While an oven is being built, each insulated chamber is hoisted by two M8 eye bolts. Please design the piece that the eye bolt screws into. It stays on the chamber for good.

It stands upright on the flat back of a stainless channel rib, 50 mm wide and 5 mm thick. Measured up from that face, 50 mm of fibre board and a thin foil follow. The chamber is then pushed into its cabinet with little room above, so nothing may stand out of the board once the eye bolt is off.

A chamber weighs about 80 kg and hangs on a two-leg sling at 45°. The eye's ring centre is 18 mm above its seat. Later the rib gets hot, well over 200 °C. Two per chamber, two chambers per oven, 1200 a year.

A round post is enough: bright 304 bar, 20 mm across, sawn, faced and tapped. 304 welds well to the stainless rib and stands the heat.

The post is 48 mm long, so its top lies 2 mm below the board's surface. The eye bolt can be reached there, and nothing catches when the chamber slides in.

Each sling leg pulls 400 N up and 400 N sideways. The sideways pull acts 66 mm above the weld: 400 × 66 / 785 mm³ = 34 MPa in the post, which is low. A thinner post would also carry it, but 20 mm leaves 6 mm of wall round the thread and a seat for the eye bolt's collar.

The M8 thread is 18 mm deep and blind, with 4 mm more for the tap to run out. Both ends have a 0.5 mm chamfer.

The part in FreeCAD (millimetres):

```python
"""Lifting boss. Origin at its top, z down toward the rib. It takes an M8 eye bolt while the chamber is hoisted onto the stacker"""

import math
import FreeCAD as App
import Part
from FreeCAD import Vector

TAP_DRILL, TAP_ROOM, DRILL_POINT = {3: 2.5, 4: 3.3, 5: 4.2, 6: 5, 8: 6.8}, 4, 0.3  # core sizes; hole under a blind thread; point in diameters
EASE = 0.5  # chamfer on turned edges
FOOT_D = 20
FOOT_THREAD = 18
LIFTING_BOSS = 48


def blind_thread(body, d, face, depth):
    """A tapped hole on the axis, with the drill's hole and point under it; depth is signed."""
    way, core = math.copysign(1, depth), TAP_DRILL[d]
    floor = face + depth + way * TAP_ROOM
    axis = Vector(0, 0, way)
    thread = Part.makeCylinder(d / 2, abs(depth), Vector(0, 0, face), axis)
    drill = Part.makeCylinder(core / 2, abs(floor - face), Vector(0, 0, face), axis)
    point = Part.makeCone(core / 2, 0, DRILL_POINT * core, Vector(0, 0, floor), axis)
    return body.cut(thread).cut(drill).cut(point)


def eased_rod(d, length):
    rod = Part.makeCylinder(d / 2, length)
    rims = [e for e in rod.Edges if isinstance(e.Curve, Part.Circle)]
    return rod.makeChamfer(EASE, rims)


boss = eased_rod(FOOT_D, LIFTING_BOSS)
boss = blind_thread(boss, 8, 0, FOOT_THREAD)

result = boss.removeSplitter()
Part.show(result)
```
